- On a hand lever that sets a water flow, this part marks the chosen opening. The valve can then be shut and opened again to the same angle.
- Datum: the lever's axis, on its upper face; the shut lever points right (0°) and opens anticlockwise to 90°.
- Lever: 14 mm wide, flat to 18.6 mm from the axis, then bent up. It has an M4 thread 12.5 mm out.
- Nut on the axis: 15.0 mm across corners.
- Fixed lug: above and to the left, with faces 7 mm from the axis both ways. It lies between 9.9 and 16 mm radius and rises 2.2 mm above the datum. The lever's own edges meet it at 0° and 90°.
- A fixed port below leaves 24.4 mm of radius free.
- Settings from 15° to 90°, readable, adjusted by finger.
- Hand load: 100 N at 44 mm. Damp air. 3,600 a year.

The setting must be free to turn, then hold. A flat plate turns round the nut in a 15.2 mm hole and is clamped by an M4 screw through a curved slot. The slot spans 75 degrees, which gives openings from 15° to 90°.

A wing of 18 mm radius meets the lug and ends just before the lever's bend. Elsewhere the hub is only 9.7 mm in radius, so it passes inside the lug. The plate is 2 mm thick and the lug stands 2.2 mm high, so they meet over the full thickness.

A finger tab reaches 22.5 mm out and clears the port by 1.9 mm. Six marks, 15 degrees apart, are read at the lever's edge.

A full push puts 100 × 44 / 12.5 = 352 N on the clamped joint. At 2 kN of screw tension and friction of 0.15 on two faces it holds 600 N. That depends on the screw being tight, and should be tested.

Stainless 304 stands the damp. A laser cuts the outline and engraves the marks; tumbling takes off the burrs.

CAD program (CadQuery, mm):

```python
"""Memory stop. Turns round a supply lever's nut and is clamped by a screw of its own; its wing meets the lug at the set opening, read at the lever's edge."""

import math

import cadquery as cq

LEVER_W = 14
STOP, STOP_T, STOP_HUB, STOP_HOLE, STOP_TAB, STOP_TAB_W, STOP_TAB_ANGLE = 36, 2, 19.4, 15.2, 22.5, 8, -120
STOP_SCREW_X = 12.5
STOP_SLOT = 4.4
TICK_W, TICK_DEEP, TICK_X, TICK_L, TICK_STEP, TICKS = 0.3, 0.3, 15, 2.5, 15, 6


def polar(radius, angle):
    return radius * math.cos(math.radians(angle)), radius * math.sin(math.radians(angle))


swing = -TICK_STEP * (TICKS - 1)
slot_outer = STOP_SCREW_X + STOP_SLOT / 2
slot_inner = STOP_SCREW_X - STOP_SLOT / 2

plate = (
    cq.Workplane("XY")
    .box(STOP, STOP, STOP_T, centered=False)
    .translate((-LEVER_W / 2, LEVER_W / 2 - STOP, 0))
    .intersect(cq.Workplane("XY").circle(STOP / 2).extrude(STOP_T))
)
hub = cq.Workplane("XY").circle(STOP_HUB / 2).extrude(STOP_T)
wing = (
    cq.Workplane("XY")
    .center(STOP_TAB - STOP_TAB_W, 0)
    .slot2D(2 * STOP_TAB_W, STOP_TAB_W)
    .extrude(STOP_T)
    .rotate((0, 0, 0), (0, 0, 1), STOP_TAB_ANGLE)
)
hole = cq.Workplane("XY").circle(STOP_HOLE / 2).extrude(STOP_T)
slot = (
    cq.Workplane("XY")
    .moveTo(slot_outer, 0)
    .threePointArc(polar(slot_outer, swing / 2), polar(slot_outer, swing))
    .tangentArcPoint(polar(slot_inner, swing), relative=False)
    .threePointArc(polar(slot_inner, swing / 2), (slot_inner, 0))
    .tangentArcPoint((slot_outer, 0), relative=False)
    .close()
    .extrude(STOP_T)
)
stop = plate.union(hub).union(wing).cut(hole).cut(slot)

tick = (
    cq.Workplane("XY")
    .box(TICK_L, TICK_W, TICK_DEEP, centered=(True, True, False))
    .translate((TICK_X, -LEVER_W / 2, STOP_T - TICK_DEEP))
)
for i in range(TICKS):
    stop = stop.cut(tick.rotate((0, 0, 0), (0, 0, 1), -TICK_STEP * i))

result = stop
```
